Children must not reach the cells in the back of this silver toy knight without a tool, and parents must not lose the screw. The cover closes a flat-faced bay with a mouth 56.7 mm wide and 44.9 mm high; take its centre as datum. Three AA cells lie across it at heights of -14.8, 0 and 14.8 mm, their outer sides 2.25 mm below the face. Beside the mouth, at x -33.9 to -30.3, the 1.6 mm wall has two slots 8 mm high, at heights of -2 and 10 mm. On the other side, at x 32.2 and height 4, is a boss for a 2.6 mm captive screw with a 4.9 mm head, 2.2 mm high; the boss has a recess for the screw's clip. The cover must hold when the toy falls from 0.9 m with 69 g of cells inside. Plan for 60,000 a year.

One screw is quicker for a parent than two, so hooks hold the other end. The door goes in aslant, and the screw draws it shut.

It is an ABS plate, moulded, 1.6 mm thick and painted silver like the back around it. At 60 by 47.6 mm it overlaps the mouth by more than 1 mm on every side, and it has small ears for the hooks and the screw.

Each hook is 7.6 mm wide for the 8 mm slot, with a 1.5 mm toe that reaches under the wall with 0.2 mm of play.

The screw passes through a 2.9 mm hole, and its clip keeps it in the door. A raised collar surrounds the head, so it can be turned only with a driver.

Inside, a rib over each cell reaches to 0.2 mm from it. In a fall the cells meet the ribs at once instead of gathering speed. Five low ribs outside give a thumb some grip.

The part in FreeCAD (millimetres):

```python
"""Battery door. Two hooks at one end and a screw at the other.

Drawn where it sits in the toy: the centre of the bay's mouth is at (0, 35.5, 225.5).
+y points out of the back, +z up, and +x to the toy's left, which is also the left seen from behind.
"""

import math
import FreeCAD as App
import Part
from FreeCAD import Vector

WALL = 1.6
DRAFT = 1
PLAY = 0.2
SCREW_CLEAR = 2.9
SCREW_WELL = 5.4
WELL_D = 8
CELL_D = 14.3
CELL_PITCH = 14.8
BAY_Z, BAY_HALF, BAY_HIGH, BAY_FLOOR, BACK_Y = 225.5, 28.2, 22.3, 18.8, 35.5
CELL_Y = BAY_FLOOR + 7.3
DOOR_SCREW, DOOR_HOOKS, HOOK_X, HOOK_W = (32.2, BAY_Z + 4), (BAY_Z - 2, BAY_Z + 10), -33.8, 7.6
FRONT = App.Placement(Vector(0, 0, 0), App.Rotation(Vector(1, 0, 0), 90))  # heights run along -y


def tan(degrees):
    return math.tan(math.radians(degrees))


def rect(u0, u1, v0, v1, r=0):
    return [(u0, v0, r), (u1, v0, r), (u1, v1, r), (u0, v1, r)]


def outline(points, inset=0.0, height=0.0):
    """A closed wire through corners (u, v, radius), drawn in by inset."""
    def around(items):
        return zip(items[-1:] + items[:-1], items, items[1:] + items[:1])

    given = [Vector(p[0], p[1], height) for p in points]
    hand = math.copysign(1, sum(a.cross(b).z for a, b, _ in around(given)))
    ways = [((b - a).normalize(), (c - b).normalize()) for a, b, c in around(given)]
    corners = [b + Vector(0, 0, hand).cross(u + v) * (inset / (1 + u.dot(v))) for b, (u, v) in zip(given, ways)]
    stops = []
    for (a, b, c), (u, v), point in zip(around(corners), ways, points):
        turn = math.atan2(u.cross(v).z, u.dot(v))
        if len(point) > 2 and point[2]:
            r = max(point[2] - inset * hand * math.copysign(1, turn), 0.2)
            run = min(r * math.tan(abs(turn) / 2), 0.49 * (b - a).Length, 0.49 * (c - b).Length)
            stops.append((b - u * run, b + (v - u).normalize() * (run * math.tan(abs(turn) / 4)), b + v * run))
        else:
            stops.append((b,))
    edges = []
    for _, stop, following in around(stops):
        if len(stop) > 1:
            edges.append(Part.Arc(*stop).toShape())
        edges.append(Part.LineSegment(stop[-1], following[0]).toShape())
    return Part.Wire(edges)


def prism(points, h0, h1):
    """An outline extruded from height h0, where it has its size, to h1, with draft."""
    return terrace(points, [(h0, 0), (h1, abs(h1 - h0) * tan(DRAFT))])


def terrace(points, levels):
    """An outline lofted through levels (height, inset)."""
    loft = Part.makeLoft([outline(points, inset, h) for h, inset in levels], True, True)
    return loft.transformed(FRONT.toMatrix())


def peg(at, d, h0, h1):
    """A round peg or hole, d across at h1 and wider by its draft toward h0."""
    length = abs(h1 - h0)
    return Part.makeCone(d / 2 + length * tan(DRAFT), d / 2, length, Vector(at[0], -h0, at[1]), Vector(0, h0 - h1, 0))


def cell_rows():
    """Height of each cell, and the side that its plus points to."""
    return [(BAY_Z + k * CELL_PITCH, -1 if k else 1) for k in (-1, 0, 1)]


x, z = DOOR_SCREW
edge, low, high = BAY_HALF + 1.8, BAY_Z - BAY_HIGH - 1.5, BAY_Z + BAY_HIGH + 1.5
plate = [
    (-edge, low, 2), (edge, low, 2), (edge, z - 7, 1), (x + 4.6, z - 4.6, 2),
    (x + 4.6, z + 4.6, 2), (edge, z + 7, 1), (edge, high, 2), (-edge, high, 2),
]
plate += [(-edge, DOOR_HOOKS[1] + 7, 1), (HOOK_X, DOOR_HOOKS[1] + 5, 0.8), (HOOK_X, DOOR_HOOKS[0] - 5, 0.8), (-edge, DOOR_HOOKS[0] - 7, 1)]
toe = BACK_Y - WALL - PLAY
hook = [(HOOK_X, BACK_Y), (HOOK_X + WALL, BACK_Y), (HOOK_X + WALL, toe - WALL), (HOOK_X - 1.5, toe - WALL), (HOOK_X - 1.5, toe), (HOOK_X, toe)]

door = terrace(plate, [(-BACK_Y, 0), (-BACK_Y - 1, 0.02), (-BACK_Y - WALL, 0.5)])
added = [prism(rect(-20, 20, cell_z - 0.6, cell_z + 0.6), -BACK_Y - 0.5, -CELL_Y - CELL_D / 2 - PLAY) for cell_z, _ in cell_rows()]
added += [prism(rect(-9, 9, BAY_Z + k * 3 - 0.7, BAY_Z + k * 3 + 0.7, 0.6), -BACK_Y - 1, -BACK_Y - WALL - 0.5) for k in range(-2, 3)]
added += [Part.Face(outline(hook, 0, level - HOOK_W / 2)).extrude(Vector(0, 0, HOOK_W)) for level in DOOR_HOOKS]
added.append(peg(DOOR_SCREW, WELL_D - 0.4, -BACK_Y - 0.5, -BACK_Y - WALL - 2.3))  # round the screw's head
door = door.multiFuse(added).removeSplitter()
door = door.cut(Part.makeCylinder(SCREW_CLEAR / 2, 4, Vector(x, BACK_Y - 1, z), Vector(0, 1, 0)))
door = door.cut(peg(DOOR_SCREW, SCREW_WELL, -BACK_Y - 5, -BACK_Y - WALL))

result = door
Part.show(result)
```
